- Closes a small gear case and carries the motor. 40,000 a year.
- Datum: output axle at x = y = 0; z = 0 at the case's rim, + toward the wheel.
- Case: 27.8 wide, y = -10 to 24.8; locating holes 1.6 across and 2.8 deep at (±11.6, -7.7).
- Bronze bush 3 x 5 x 3 for the axle, from z = -2.8 to 0.2.
- Gear pins, 1.5 mm, at (-4.65, 10.89) and (4.8, 9.23), ending at z = -1.1. They must not creep out. Their gears' near faces lie at z = 0.4 and 2.7 and need 0.15 of play.
- Motor: 15 mm can at (0, 19.29) with a 6 mm register 1 mm high; 2 mm screws at (±10.5, 19.29) pass into the case.
- Pockets in the robot's floor and frame, 3.2 wide at x = ±9, take up the drive's position; usable depth 1.5.
- Load: 13.5 N on the bush when a child leans on the robot with 110 N; the frame then also presses on the drive's upper edge, except from x = -6.2 to 6.2, where it has a window over the motor.
- Indoors, lightly greased.

Every shaft distance in the gear train depends on this plate, so bush seat, pin holes and pegs are all formed by the same mould half. It is ABS, 1.3 mm thick.

The bush sits in a 7.6 mm boss with twelve flats that it crushes as it goes in, so the press fit forgives mould scatter. A shoulder behind it stops it.

The pin holes are blind: 1 mm caps on the motor's side shut the pins in. The cap nearer the motor clears its can by 0.3 mm (9.6 - 1.8 - 7.5). On the gear side a 3.4 mm boss round each pin rises to 0.15 mm from its gear and takes the thrust.

Two pegs locate the case, and the motor's own screws close it, so no others are needed. Tabs 3 mm wide stand out 1.4 mm at top and bottom and key the drive into floor and frame. The 6.1 mm motor hole weakens the plate above it, but the frame's window keeps the load off that spot. The frame presses on both sides of the window instead, and there the plate needs a lasting-load test.

The part in FreeCAD (millimetres):

```python
"""Gear plate. Here z = 0 is its motor side, so z in the brief is 1.3 less."""

import math
import FreeCAD as App
import Part
from FreeCAD import Vector

DRAFT = 0.6
SLOPE = math.tan(math.radians(DRAFT))
RIB = 1  # caps over the pin holes, and how deep in the plate the bush's boss starts
PLAY = 0.1  # round what only locates
SLIP = 0.15  # between a moulded peg and its moulded hole
LEAD_IN = 0.3
GRIP = 0.08  # across the crush flats
CLEAR = 2.3
PEG_D = 1.6
MODULE = 0.4
PINION_TEETH, GEAR_TEETH, OUTPUT_TEETH = 12, 36, 40  # 3 x 3 x 10/3 = 30:1
STAGE = MODULE * (PINION_TEETH + GEAR_TEETH) / 2
LAST_STAGE = MODULE * (PINION_TEETH + OUTPUT_TEETH) / 2
FIRST_RISE = math.radians(10)  # keeps the motor's pinion 0.75 clear of the second gear's tips, and the first pinion 0.65 clear of the output gear's
SECOND_AT = (STAGE / 2, math.sqrt(LAST_STAGE**2 - (STAGE / 2) ** 2))
FIRST_AT = (SECOND_AT[0] - STAGE * math.cos(FIRST_RISE), SECOND_AT[1] + STAGE * math.sin(FIRST_RISE))
MOTOR_AT = (0, FIRST_AT[1] + math.sqrt(STAGE**2 - FIRST_AT[0] ** 2))
PLATE_T = 1.3
CASE_W, CASE_BELOW, CASE_ABOVE, CASE_R = 27.8, 10, 24.8, 2.3
CASE_PEGS = [(s * (CASE_W / 2 - CASE_R), CASE_R - CASE_BELOW) for s in (-1, 1)]
CASE_PEG_H = 2.8
KEY_X, KEY_W, KEY_H = 9, 3, 1.4  # tabs of the plate that enter the shell's floor and the frame
GEAR_PLANES = (1.7, 4, 6.4)
GEAR_HUB = 3.4
END_PLAY = 0.3
PIN_D = 1.5
PIN_BOSS = 3.6
BUSH_BORE, BUSH_D, BUSH_L, BUSH_PROUD, BUSH_LIP, BUSH_BOSS = 3, 5, 3, 0.2, 0.7, 7.6
MOTOR_PILOT = 6
MOTOR_EARS = [(s * 10.5, MOTOR_AT[1]) for s in (-1, 1)]
CENTRE = [(0, 0)]


def oblong(x0, x1, y0, y1, z0, z1, radius):
    """A block with its upright edges rounded."""
    block = Part.makeBox(x1 - x0, y1 - y0, z1 - z0, Vector(x0, y0, z0))
    upright = [e for e in block.Edges if abs(e.Vertexes[0].Z - e.Vertexes[1].Z) > 1e-6]
    return block.makeFillet(radius, upright)


def rounds(spots, d, z0, z1, d1=None):
    """Cylinders or cones along z: d across at z0, d1 at z1."""
    (low, low_d), (high, high_d) = sorted(((z0, d), (z1, d if d1 is None else d1)))
    if low_d == high_d:
        return [Part.makeCylinder(d / 2, high - low, Vector(x, y, low)) for x, y in spots]
    return [Part.makeCone(low_d / 2, high_d / 2, high - low, Vector(x, y, low)) for x, y in spots]


def posts(spots, d, root, tip):
    """Posts or cored holes, d across at the tip, with draft."""
    return rounds(spots, d + 2 * abs(tip - root) * SLOPE, root, tip, d)


def pegs(spots, d, root, tip):
    neck = tip - math.copysign(LEAD_IN, tip - root)
    return rounds(spots, d, root, neck) + rounds(spots, d, neck, tip, d - 2 * LEAD_IN)


def bores(spots, d, mouth, end):
    lead_in = rounds(spots, d + 2 * LEAD_IN, mouth, mouth + math.copysign(LEAD_IN, end - mouth), d)
    return rounds(spots, d, mouth, end) + lead_in


def crush_seats(spots, d, grip, flats, mouth, end):
    """Seats for a metal pin or bush: it crushes a few flats in a bore that is otherwise clear of it."""
    low, high = sorted((mouth, end))
    corner_r = (d - grip) / 2 / math.cos(math.pi / flats)
    seats = []
    for x, y in spots:
        corners = []
        for i in range(flats):
            angle = 2 * math.pi * i / flats
            corners.append(Vector(x + corner_r * math.cos(angle), y + corner_r * math.sin(angle), low))
        outline = Part.makePolygon(corners + corners[:1])
        seats.append(Part.Face(outline).extrude(Vector(0, 0, high - low)))
    return seats + rounds(spots, d + 2 * LEAD_IN, mouth, mouth + math.copysign(LEAD_IN + PLAY, end - mouth), d - 2 * PLAY)


def bush_seat(part, face, way):
    """A boss on the far side of the wall at face, with a seat and a shoulder for a bush."""
    floor = face + way * (BUSH_L - BUSH_PROUD)
    part = part.fuse(posts(CENTRE, BUSH_BOSS, face + way * RIB, floor + way * BUSH_LIP))
    part = part.cut(crush_seats(CENTRE, BUSH_D, GRIP, 12, face, floor))
    return part.cut(rounds(CENTRE, BUSH_BORE + 0.6, floor, floor + way * BUSH_LIP))


plate = oblong(-CASE_W / 2, CASE_W / 2, -CASE_BELOW, CASE_ABOVE, 0, PLATE_T, CASE_R)
keys = [
    oblong(x - KEY_W / 2, x + KEY_W / 2, -CASE_BELOW - KEY_H, CASE_ABOVE + KEY_H, 0, PLATE_T, 0.6)
    for x in (-KEY_X, KEY_X)
]
plate = plate.fuse(keys).removeSplitter()
plate = plate.fuse(pegs(CASE_PEGS, PEG_D - SLIP, PLATE_T, PLATE_T + CASE_PEG_H))
plate = bush_seat(plate, PLATE_T, -1)
plate = plate.cut(bores([MOTOR_AT], MOTOR_PILOT + PLAY, 0, PLATE_T))
plate = plate.cut(rounds(MOTOR_EARS, CLEAR, 0, PLATE_T))
plate = plate.fuse(rounds([FIRST_AT, SECOND_AT], PIN_BOSS, 0, -RIB))
for at, plane in zip((FIRST_AT, SECOND_AT), GEAR_PLANES):  # each gear runs against a boss round its pin
    plate = plate.fuse(rounds([at], GEAR_HUB, PLATE_T, plane - END_PLAY / 2)).removeSplitter()
    plate = plate.cut(bores([at], PIN_D + PLAY / 2, plane - END_PLAY / 2, 0))

result = plate.removeSplitter()
Part.show(result)
```
